The front half of a reception robot's head is a shell that visitors look at and touch. It is held to an upright plate by 4.2 mm tapping screws, which come from behind and reach 13 mm past the plate's front face. They sit 52 mm above the head's nod axis at ±30 mm, and 152 mm above it at ±44. Measured from that face and axis, the rear shell begins 21 mm back. The forehead panel begins 80 mm forward and 165 up, and its joint rises 16° to the rear. Ear discs of 116 mm centre at ±83, 21 back and 110 up, leaning 5°, with lamps behind them. Two glued eyes, 53 × 68 mm, centre near ±46 and 106 up; a 36 mm wide mouth lies 35 up. The neck's ball, of 40 mm radius, centres 16 back on the axis. Indoor use, 100 heads yearly.

Openings and recesses face forward and sideways here, so no simple two-part tool would release this shell. At 100 a year I print it in PA12, then sand and paint it.

The wall is 2.5 mm thick. It ends at the head's widest line, where the rear shell meets it. At the nod axis it is wider than the neck's ball, so that the head nods round it.

Four posts of 10 mm run from the plate to the inside of the skin, so the screws leave no mark in front. Their pilot holes are 3.3 mm wide and 14 deep.

Each ear gets the front half of a 117 mm round recess, with a floor to which the disc is glued, and half of an 88 mm opening for its lamp. The openings for eyes and mouth are 0.15 mm larger all round than the pieces glued into them. The nose is part of the print.

CAD program (FreeCAD, mm):

```python
"""Face, where it stands in the robot: it looks toward -Y, the plate's front face is y = -1, and the nod axis is at z = 1264, from the floor."""

import math
import FreeCAD as App
import Part
from FreeCAD import Vector

HEAD_ROWS = [
    (1262, -45, 45, -33, 63, 15, 2, 0), (1272, -54, 54, -45, 72, 15, 2, 0), (1285, -65, 65, -57, 85, 16, 2, 0),
    (1300, -77, 77, -67, 98, 17, 2, 0), (1320, -89, 89, -75, 111, 19, 2.05, 0), (1345, -99, 99, -81, 121, 20, 2.1, 0),
    (1380, -106, 106, -85, 127, 20, 2.1, 0), (1410, -103, 103, -85, 124, 20, 2.1, 0), (1435, -93, 93, -77, 114, 20, 2.05, 0),
    (1458, -76, 76, -60, 98, 20, 2, 0), (1475, -57, 57, -40, 79, 20, 2, 0), (1487, -35, 35, -17, 56, 20, 2, 0),
    (1492, -18, 18, 1, 39, 20, 2, 0), (1493.5, -6, 6, 14, 26, 20, 2, 0)]
NOSE_ROWS = [(1315, -4, 4, -71, -64, -68, 2, 0), (1319, -11, 11, -79, -64, -71, 2, 0), (1325, -13, 13, -85, -64, -72, 2, 0),
             (1335, -11, 11, -84, -66, -74, 2, 0), (1348, -9, 9, -83, -68, -76, 2, 0), (1362, -6, 6, -81, -70, -77, 2, 0)]
EYE = [(40, 1404), (26, 1395), (20, 1367), (24, 1343), (43, 1336), (64, 1341), (73, 1360), (62, 1390)]
MOUTH = [(-18, 1304), (0, 1301), (18, 1304), (0, 1294)]
HEAD_WALL = 2.5
GLUE = 0.2
SPINE_Y = 15
SERVO = (46, 26, 30)
HEAD_Y = 20
FRAME_T = 3
HEAD_BOSSES = [(-30, 1316), (30, 1316), (-44, 1416), (44, 1416)]
BROW = (-81, 1429)
CROWN_RISE = 16
PUPIL_AT = (43, 1365)
EYE_BACK = -52
EAR_AT = (83, 1374)
EAR_D = 116
EAR_RING = (88, 68)
EAR_DIP = 5
PILOT = {2.2: 1.7, 2.9: 2.3, 4.2: 3.3}
X, Y, Z = Vector(1, 0, 0), Vector(0, 1, 0), Vector(0, 0, 1)


def smooth(keys, rows):
    """A curve through the rows that never overshoots them, as a function of the key."""
    rates = [[(v - u) / (k1 - k0) for u, v in zip(a, b)] for a, b, k0, k1 in zip(rows, rows[1:], keys, keys[1:])]
    inner = ([2 * p * q / (p + q) if p * q > 0 else 0 for p, q in zip(a, b)] for a, b in zip(rates, rates[1:]))
    slopes = [rates[0], *inner, rates[-1]]

    def at(key):
        k = sum(1 for inner_key in keys[1:-1] if inner_key <= key)
        h = keys[k + 1] - keys[k]
        t = (key - keys[k]) / h
        return [(1 + 2 * t) * (1 - t) ** 2 * a + t * (1 - t) ** 2 * h * p + t * t * (3 - 2 * t) * b + t * t * (t - 1) * h * q
                for a, b, p, q in zip(rows[k], rows[k + 1], slopes[k], slopes[k + 1])]
    return at


class Skin:
    """A smooth upright body through rows (z, x0, x1, front y, back y, y of the widest line, fullness, lobe height)."""

    def __init__(self, rows, sections, around, seam=180):
        self.keys = [0]
        for a, b in zip(rows, rows[1:]):
            step = math.hypot(b[0] - a[0], max(abs(v - u) for u, v in zip(a[1:5], b[1:5])))
            self.keys.append(self.keys[-1] + step)
        self.row, self.around, self.seam = smooth(self.keys, rows), around, seam
        self.stations = [self.keys[-1] * k / (sections - 1) for k in range(sections)]

    def outer(self, s, angle):
        """The point at s along the rows; the angle runs from the front toward +X."""
        z, x0, x1, front, back, mid, full, lobe = self.row(s)
        u, v = math.sin(math.radians(angle)), -math.cos(math.radians(angle))
        r = (abs(2 * u / (x1 - x0)) ** full + abs(v / ((front if v < 0 else back) - mid)) ** full) ** (-1 / full)
        r += lobe * (0.54 - 0.5 * math.cos(math.radians(3 * angle)) - 0.04 * math.cos(math.radians(6 * angle)))
        return Vector((x0 + x1) / 2 + r * u, mid + r * v, z)

    def normal(self, s, angle):
        n = (self.outer(s, angle + 2) - self.outer(s, angle - 2)).cross(self.outer(s + 1, angle) - self.outer(s - 1, angle))
        n.normalize()
        return n

    def station(self, z):
        low, high = 0, self.keys[-1]
        for _ in range(40):
            s = (low + high) / 2
            low, high = (s, high) if self.row(s)[0] < z else (low, s)
        return low

    def level(self, z, angle, inset=0):
        """The point at height z that lies inset under the skin."""
        s = self.station(z)
        n = self.normal(s, angle)
        p = self.outer(s, angle) - Vector(n.x, n.y, 0) * (inset / (n.x ** 2 + n.y ** 2))
        return Vector(p.x, p.y, z)

    def ring(self, point):
        """The closed curve through point(angle) all round."""
        points = [point(self.seam + 360 * (k + 0.5) / self.around) for k in range(self.around)]
        curve = Part.BSplineCurve()
        curve.interpolate(Points=points, PeriodicFlag=True, Parameters=[float(k) for k in range(self.around + 1)])
        return Part.Wire([curve.toShape()])

    def outline(self, z, inset=0):
        return self.ring(lambda a: self.level(z, a, inset))

    def solid(self, inset=0):
        """The body less inset all round."""
        rings = []
        for s in self.stations:
            up = self.normal(s, 90).z
            if self.stations[0] < s < self.stations[-1]:
                rings.append(self.ring(lambda a: self.outer(s, a) - self.normal(s, a) * inset))
            elif up > 0.9:
                rings.append(self.ring(lambda a: self.outer(s, a) - Vector(0, 0, inset / up)))
            else:
                rings.append(self.outline(self.row(s)[0], inset))
        return Part.makeLoft(rings, True, False, False, 8)


HEAD = Skin(HEAD_ROWS, 20, 16)
NOSE = Skin(NOSE_ROWS, 10, 12)


def block(x0, x1, y0, y1, z0, z1):
    return Part.makeBox(x1 - x0, y1 - y0, z1 - z0, Vector(x0, y0, z0))


def rod(start, way, d, length):
    return Part.makeCylinder(d / 2, length, start, way)


def along_y(outline, y0=-400, y1=400):
    """The prism of an (x, z) outline."""
    return outline.translated(Y * y0).extrude(Y * (y1 - y0))


CROWN_SEAM = App.Placement(Vector(0, *BROW), App.Rotation(X, CROWN_RISE))
dip = math.radians(EAR_DIP)
EAR_SEATS = [(Vector(side * EAR_AT[0], HEAD_Y, EAR_AT[1]), Vector(side * math.cos(dip), 0, -math.sin(dip))) for side in (1, -1)]


def eye_outline(side=1, grow=0):
    centre = Vector(PUPIL_AT[0], 0, PUPIL_AT[1])
    points = []
    for x, z in EYE:
        out = Vector(x, 0, z) - centre
        out.normalize()
        p = Vector(x, 0, z) + out * grow
        points.append(Vector(side * p.x, 0, p.z))
    curve = Part.BSplineCurve()
    curve.interpolate(Points=points, PeriodicFlag=True)
    return Part.Face(Part.Wire([curve.toShape()]))


def mouth_outline(grow=0):
    left, top, right, bottom = (Vector(x, 0, z) for x, z in MOUTH)
    corners = [corner + Vector(side * grow, 0, up * (0.8 + grow)) for corner, side in ((left, -1), (right, 1)) for up in (1, -1)]
    return Part.Face(Part.Wire([
        Part.Arc(corners[0], top + Z * grow, corners[2]).toShape(),
        Part.LineSegment(corners[2], corners[3]).toShape(),
        Part.Arc(corners[3], bottom - Z * grow, corners[1]).toShape(),
        Part.LineSegment(corners[1], corners[0]).toShape()]))


frame = SPINE_Y - SERVO[1] / 2 - FRAME_T
core = HEAD.solid(HEAD_WALL / 2)  # its skin runs in the middle of the wall

face = HEAD.solid().cut(HEAD.solid(HEAD_WALL))
below_crown = block(-900, 900, -900, 900, -900, -GLUE)
below_crown.Placement = CROWN_SEAM
face = face.common(below_crown)

face = face.fuse([rod(at - way * HEAD_WALL, way, EAR_D + 2 * HEAD_WALL, 40).common(core) for at, way in EAR_SEATS])
face = face.cut([rod(at, way, EAR_D + 1, 40) for at, way in EAR_SEATS])
face = face.cut([rod(at - way * 8, way, EAR_RING[0], 16) for at, way in EAR_SEATS])
face = face.common(block(-150, 150, -150, HEAD_Y - 0.1, 1200, 1500))

face = face.fuse(NOSE.solid().cut(core))
face = face.fuse([rod(Vector(x, frame, z), Y * -1, 10, 100).common(core) for x, z in HEAD_BOSSES])
face = face.cut([rod(Vector(x, frame, z), Y * -1, PILOT[4.2], 14) for x, z in HEAD_BOSSES])
face = face.cut([along_y(opening, -120, EYE_BACK + 12) for opening in (eye_outline(1, 0.15), eye_outline(-1, 0.15), mouth_outline(0.15))])

result = face.removeSplitter()
Part.show(result)
```
